A finger draws this piece back to free a connector's lock; a spring returns it. Millimetres: x from the connector's face, y across, z toward earth.

- Moves back 2.8, from a wall at x = 1.5 to a cover at x = 25.
- Works a lock plate's ear: 1.2 thick, z = 2.5 to 4.5, y = -5.3 to -9.4. The ear's front face goes from x = 2.9, tilted 16°, to x = 5.7, square.
- Spring 4.2 across, centred at (-7.85, 3), from x = 8 to the cover; 3.7 N at rest, 6.1 N drawn.
- Runs between y = -12.3 and -5.4, z = -0.2 to 6.2. The inner guide begins at x = 7.1.
- Passes the cover through an opening beyond y = -9.9, z = -0.3 to 2.9, ending at x = 29.2, and the housing's side through a slot from x = 23, z = -0.2 to 2.8.
- The outer surface lies at y = -16.3. Must be easy to see and to find by feel.
- 100,000 a year.

One moulding does the job, in red PA6 V0 so that the release is seen at once.

A bar 2 mm thick and 6 mm high carries a fork at its front. The slot is 1.8 mm wide because the tilted ear takes up 1.7 mm. The spring presses on the fork's back, which ends at x = 8. That leaves 0.9 mm inside the guide at rest, so it has no edge to catch on when drawn.

The bar ends at x = 22.2, exactly one stroke short of the cover, which makes the rear stop. Only a lower tail, 2.6 mm high, goes on through the cover's opening. From it a 3 mm stem leads out to the button.

The button is 8.5 x 6 mm, clears the outer surface by 0.3 mm and rises to a ridge for the fingertip. The neck behind the bar is the weak section: 6.1 N x 7 mm / 1.73 mm³ = 25 MPa, which PA6 bears.

CAD program (OpenSCAD, mm):

```openscad
// Release slider.

$fn = 96;

DRAFT = 0.6;
WALL = 1.5;
PLAY = 0.2;
COVER_X = 25;
PLATE_T = 1.2;
EAR_Y = -9.4;
PIVOT_X = 5.7;
STROKE = 2.8;
BUTTON_X = 22;
BUTTON_L = 8.5;
BUTTON_W = 6;
BUTTON_T = 0.9;
BUTTON_Y = -16.6;
RIDGE_H = 1.5;
BUTTON_R = 0.4;
BAR_Y = -12.1;
BAR_T = 2;
BAR_H = 6;
STEM_X = 23.2;
STEM_END = 26.2;
STEM_H = 2.6;
FORK_W = 1.8;
FORK_Y = -5.6;  // the fork's back never leaves the inner guide
SPRING_X = 8;

eps = 0.01;

bar_end = COVER_X - STROKE;
inner = BAR_Y + BAR_T;
end = BUTTON_X + BUTTON_L;
slot_x = PIVOT_X - STROKE + PLATE_T / 2;
slot_y = EAR_Y - 2 * PLAY;
inset = BAR_H * tan(DRAFT);  // what the draft takes off each side at the top

// block that narrows towards the top
module drafted_block(from, to) {
    size = to - from;
    translate((from + to) / 2)
        linear_extrude(BAR_H, scale = [1 - 2 * inset / size.x, 1 - 2 * inset / size.y])
            square(size, center = true);
}

// cutter that widens towards the top
module drafted_cut(from, to) {
    hull() {
        translate([from.x, from.y, -eps])
            linear_extrude(eps) square(to - from);
        translate([from.x, from.y, BAR_H])
            linear_extrude(eps) offset(r = inset) square(to - from);
    }
}

// bar with a fork for the lock plate's ear; the spring sits on the fork's back
module bar() {
    difference() {
        drafted_block([WALL, BAR_Y], [bar_end, FORK_Y]);
        drafted_cut([SPRING_X, inner], [bar_end + 1, FORK_Y + 1]);
        drafted_cut([slot_x - FORK_W / 2, slot_y], [slot_x + FORK_W / 2, FORK_Y + 1]);
    }
}

// tail and stem
module stem() {
    linear_extrude(STEM_H)
        polygon([
            [bar_end - 1, BAR_Y], [STEM_X, BAR_Y], [STEM_X, BUTTON_Y - eps],
            [STEM_END, BUTTON_Y - eps], [STEM_END, inner], [bar_end - 1, inner],
        ]);
}

// button, rising to a thumb ridge
module button() {
    linear_extrude(BUTTON_W, center = true)
        difference() {
            // the profile runs on past BUTTON_Y, so that the corners there stay sharp
            offset(r = BUTTON_R) offset(delta = -BUTTON_R)
                offset(r = -BUTTON_R) offset(delta = BUTTON_R)
                    polygon([
                        [BUTTON_X, BUTTON_Y + 1], [BUTTON_X, BUTTON_Y - BUTTON_T],
                        [BUTTON_X + 3, BUTTON_Y - BUTTON_T],
                        [end - 1.5, BUTTON_Y - RIDGE_H], [end, BUTTON_Y - RIDGE_H],
                        [end, BUTTON_Y + 1],
                    ]);
            translate([BUTTON_X - 1, BUTTON_Y]) square([BUTTON_L + 2, 2]);
        }
}

module slider() {
    union() {
        bar();
        stem();
        button();
    }
}

slider();
```
